Behind the pin holes of a mains socket we need a shutter that opens for a plug and stays shut for anything in one hole. Quantity: 200,000 a year. It sits beside live metal.

Heights are from the top of a fixed post, 6.4 across, that supports it on the socket's axis. The holes are 6 across, 9.5 either side; pins are 4.0 to 4.8. Both pins together must turn it by up to 39°, anticlockwise seen from the plug, where posts stop it. Shut, each arm rests against a wall 3.2 from its centre line. A 3.6 square axle turns with it, from 0.7 to 3.1 high, sprung shut with 5 to 10 N·mm. Above 3.2 a spring and collar fill the middle, 8 across. The socket floor is at 7.8. You have 19 of radius.

Under each arm's path is a curved wall, 15.5 to 17.3 out. Its top is at −0.6 for the first 13.5° from the arm's centre line, then at 0.25. Use it to block a shutter pressed on one side, which may tip 4°.

Two pins must turn the part and one must tip it, so it balances on a ridge of 0.7 radius across its middle. The axle hole is 4.1 × 3.76: the 0.25 play a side lets it rock, and the 0.08 play a side lets the axle return it squarely.

The arms are about 6.3 wide and cover the 6 holes. Turned 39°, an arm's edge lies 9.5 × sin 39° − 3.2 = 2.8 from the pin's centre, clear of a 4.8 pin. The ramps slope at 34° and then 50°. I mould it in PA6 V0, which slides well on metal: its friction angle of up to 17° cannot jam on those slopes.

Thin noses run out to 17.3 over the curved walls. Level, they clear the high part by 0.45. Tipped 4°, a nose can dip 1.2 and meets the step within 3° of turn.

The bridge between the arms is 2.2 thick and stays under the spring. The flat underside is the parting face.

The part in CadQuery (millimetres):

```python
"""Shutter. z = 0 is its flat underside, 0.7 above the post's top. Two pins keep it level, and turn it aside by its ramps. One pin rocks it on its ridge, and that arm's nose drops in front of the curved wall's step."""

from math import radians, tan
import cadquery as cq

DRAFT = 0.6
SLOPE = tan(radians(DRAFT))
PIN_R = 9.5
SHUTTER_H = 5.8
SHUTTER_W = 6.4
BRIDGE_T = 2.2
RIDGE_R = 0.7
NOSE_R = PIN_R + SHUTTER_W / 2 - 0.1
SQUARE = 3.6
CATCH_R = (15.5, 17.3)
BASE = (True, True, False)


def rib(w, l, root, tip):
    """A drafted block, w by l at its tip."""
    grow = 2 * abs(tip - root) * SLOPE
    foot = cq.Plane(origin=(0, 0, root), xDir=(1, 0, 0), normal=(0, 0, 1 if tip > root else -1))
    return cq.Workplane(foot).rect(w + grow, l + grow).extrude(abs(tip - root), taper=DRAFT)


w = SHUTTER_W / 2
ramp = (
    cq.Workplane("YZ", origin=(PIN_R, 0, 0))
    .polyline([(-w, 0), (w, 0), (w, SHUTTER_H), (w - 0.6, SHUTTER_H), (-0.6, SHUTTER_H - 2.2), (-w, 0.5)])
    .close()
    .extrude(w, both=True)
)
ramps = (
    ramp.union(ramp.rotate((0, 0, 0), (0, 0, 1), 180))
    .intersect(rib(2 * (PIN_R + w) - 0.2, SHUTTER_W - 0.13, 0, SHUTTER_H))
    .cut(rib(2 * (PIN_R - w) + 0.2, SHUTTER_W + 1, SHUTTER_H, 0))
)

# bridge, and noses that start beyond the ramps, out of the pins' track
bridge = (
    cq.Workplane("XY")
    .box(2 * PIN_R - SHUTTER_W + 0.4, SHUTTER_W - 0.4, BRIDGE_T, centered=BASE)
    .union(cq.Workplane("XY").circle(4.2).extrude(BRIDGE_T))
)
nose_x = (NOSE_R + CATCH_R[1]) / 2
noses = (
    cq.Workplane("XY")
    .pushPoints([(nose_x, 0), (-nose_x, 0)])
    .rect(CATCH_R[1] - NOSE_R, SHUTTER_W - 0.2)
    .extrude(BRIDGE_T)
)

ridge = cq.Workplane("XZ").circle(RIDGE_R).extrude(3.8, both=True)
window = cq.Workplane("XY", origin=(0, 0, -RIDGE_R)).box(
    SQUARE + 0.5, SQUARE + 0.16, BRIDGE_T + RIDGE_R, centered=BASE
)

result = ramps.union(bridge).union(noses).union(ridge).cut(window)
```
